We need 20,000 a year of a hand-removable retainer that keeps the turning head of a pipette stand on its post and also guides the head's upper end. Taking the post's top face as zero, that face is 23.3 mm across with a 0.8 mm rounded edge and carries an M16 x 2 stud 13 mm high; the head's neck turns around the retainer with a bore of 22.2 mm at 4 mm, widening to 22.4 mm at its upper face, 17 mm up. That face is 27.6 mm across, and a 0.4 mm chamfer breaks the bore's edge there. The retainer bears about 1.6 N sideways and a 50 N upward snatch from the neck, must never clamp the neck however hard it is tightened, and sits under a cap with 27.4 mm of bore and 31.9 mm of height.

Tightening must not touch the running clearance, so the nut stops on the post and not on the neck. Its shank is 17.8 mm long and the neck ends at 17 mm, which leaves 0.8 mm of end play under a 26 mm rim.

The shank is also the journal. It widens from 21.7 to 22 mm, matching the neck's taper with 0.4 mm of play. Acetal runs well against the plastic neck. The injection mould parts at the rim and is gated there, so no seam crosses the journal, and an unscrewing core forms the thread.

The thread starts 2.5 mm up, so that the nut seats squarely before the stud's root interferes. Above the rim, a 22 mm grip with eight ribs gives fingers a hold and stays inside the cap. The snatch presses on about 108 mm² of rim: 50 / 108 = 0.5 MPa.

CAD program (CadQuery, mm):

```python
"""Spindle nut. A thumb nut that seats on the spindle. Its shank is the upper journal, and its rim keeps the head on."""

from math import radians, tan
import cadquery as cq

EDGE_BREAK = 0.4
DRAFT = 0.5  # the shank, the grip's body and the relief below the thread
SKIRT_DRAFT = 1  # the rim, the grip's ribs and the bore above the thread
BASE_H = 31.5
BASE_Z = 1.5  # height of the stand's base above the bench
COLUMN_H = 144
SPINDLE_H = 98
TIP_D = 16
TIP_H = 13
THRUST_T = 1
LEAD_IN = 0.8
NUT_D, NUT_HEAD_D, NUT_HEAD_H, NUT_RIM_T, NUT_RELIEF = 22, 26, 11, 2, 2.5
GRIP_RIBS, GRIP_RIB_D = 8, 3
END_PLAY = 0.8
SLEEVE_H = 101
NECK_H = 13
MOUTH_Z = BASE_Z + BASE_H
SHOULDER_Z = MOUTH_Z + COLUMN_H
ROTOR_Z = SHOULDER_Z + THRUST_T
NUT_Z = SHOULDER_Z + SPINDLE_H
ROTOR_H = SLEEVE_H + NECK_H
JOURNAL_H = ROTOR_Z + ROTOR_H + END_PLAY - NUT_Z


def lean(height, angle=DRAFT):
    return height * tan(radians(angle))


def drafted(d, z0, z1, angle=DRAFT):
    """A round of diameter d at z0 that narrows upward to z1; a negative angle widens it."""
    cone = cq.Solid.makeCone(d / 2, d / 2 - lean(z1 - z0, angle), z1 - z0, pnt=cq.Vector(0, 0, z0))
    return cq.Workplane(obj=cone)


def circles_at(part, z):
    """The circular edges at height z, smallest first."""
    return part.edges("%CIRCLE").filter(lambda e: abs(e.Center().z - z) < 0.01).sort(lambda e: e.radius())


rim, top = JOURNAL_H + NUT_RIM_T, JOURNAL_H + NUT_HEAD_H

nut = drafted(NUT_D - 2 * lean(JOURNAL_H), 0, JOURNAL_H, -DRAFT)
nut = circles_at(nut, 0).chamfer(LEAD_IN)
nut = nut.union(drafted(NUT_HEAD_D, JOURNAL_H, rim, SKIRT_DRAFT))
nut = circles_at(nut, JOURNAL_H)[0].fillet(EDGE_BREAK)

ribs = (
    cq.Workplane("XY")
    .polarArray(NUT_D / 2, 0, 360, GRIP_RIBS)
    .eachpoint(drafted(GRIP_RIB_D, rim, top, SKIRT_DRAFT).val())
)
nut = nut.union(drafted(NUT_D, rim, top)).union(ribs)

nut = (
    nut.cut(cq.Workplane("XY").circle(TIP_D / 2).extrude(top))
    .cut(drafted(TIP_D + 2 * EDGE_BREAK, 0, NUT_RELIEF))
    .cut(drafted(TIP_D + 2 * EDGE_BREAK, TIP_H, top, -SKIRT_DRAFT))
)
nut = circles_at(nut, 0)[0].chamfer(EDGE_BREAK)

result = nut
```
